Please design the foot that grips the outside of a 1.2 mm steel plate when a wall is locked. z = 0 is the plate's outer face, positive inward.

It slides along a slot 6.5 mm wide and must pass a 17 mm keyhole at the slot's end. Inside, a slider has a pocket from z = 1.2 to 3.8, 8.6 mm along the slot and 6.6 mm across, which must stop the foot from turning, even when a release spring (7.6 mm outside) pushes it 0.85 mm off the plate. The spring sits in a round bore in the middle of the pocket, 8.8 mm wide and up to z = 6.7. The slider can stand up to 0.4 mm off the plate, and pocket and bore with it. An M4 screw passes through the middle. Under its 8 mm head sit three disc springs, 12 mm across, 2.55 mm high when free and 1.9 mm when loaded; they need centring. They press with 250 N. Foot, springs and the 1.5 mm screw head must stay within 7.8 mm of the plate. 40,000 a year.

The shape is that of a carriage bolt's head: a round flange on an oblong neck. That suits cold heading in C10C, followed by drilling, tumbling and zinc plating.

The neck is 8 x 6 mm, so it slides in the 6.5 mm slot and is keyed by the pocket. It is 2.8 mm long; lifted by 0.85 mm it still enters the pocket by 2.8 - 1.2 - 0.85 = 0.75 mm, and by at least 0.75 - 0.4 = 0.35 mm where the slider stands off the plate. Its end seats the release spring.

The flange is 16 mm across, the most that passes the keyhole with 0.5 mm a side, and bears on both edges of the slot. It is 2.7 mm thick. A cup 12.4 mm wide and 1.5 mm deep centres the discs over a 1.2 mm floor. With the screw head the stack stands 1.2 + 1.9 + 1.5 = 4.6 mm from the plate when locked, and 0.85 + 1.2 + 2.55 + 1.5 = 6.1 mm when open, inside 7.8. A 4.3 mm hole clears the screw.

The part in build123d (millimetres):

```python
"""Clamp flange. Bears on the plate's outer face and houses the disc springs; its oblong neck runs in the slot and seats the release spring."""

from build123d import *

PLAY = 0.2
EDGE = 0.5
SHEET = 1.2
ROD_D = 6
CLAMP_D, CLAMP_T, CLAMP_FLOOR, CLAMP_HOLE, NECK_L, NECK_TOP = 16, 2.7, 1.2, 4.3, 8, 1.6
DISC_D = 12
LOW = (Align.CENTER, Align.CENTER, Align.MIN)

with BuildPart() as flange:
    with Locations((0, 0, -CLAMP_T)):
        Cylinder(CLAMP_D / 2, CLAMP_T, align=LOW)
        chamfer(flange.edges().filter_by(GeomType.CIRCLE), EDGE)
        Hole(DISC_D / 2 + PLAY, CLAMP_T - CLAMP_FLOOR)
    Box(NECK_L, ROD_D, SHEET + NECK_TOP, align=LOW)
    Hole(CLAMP_HOLE / 2)

result = flange.part
```
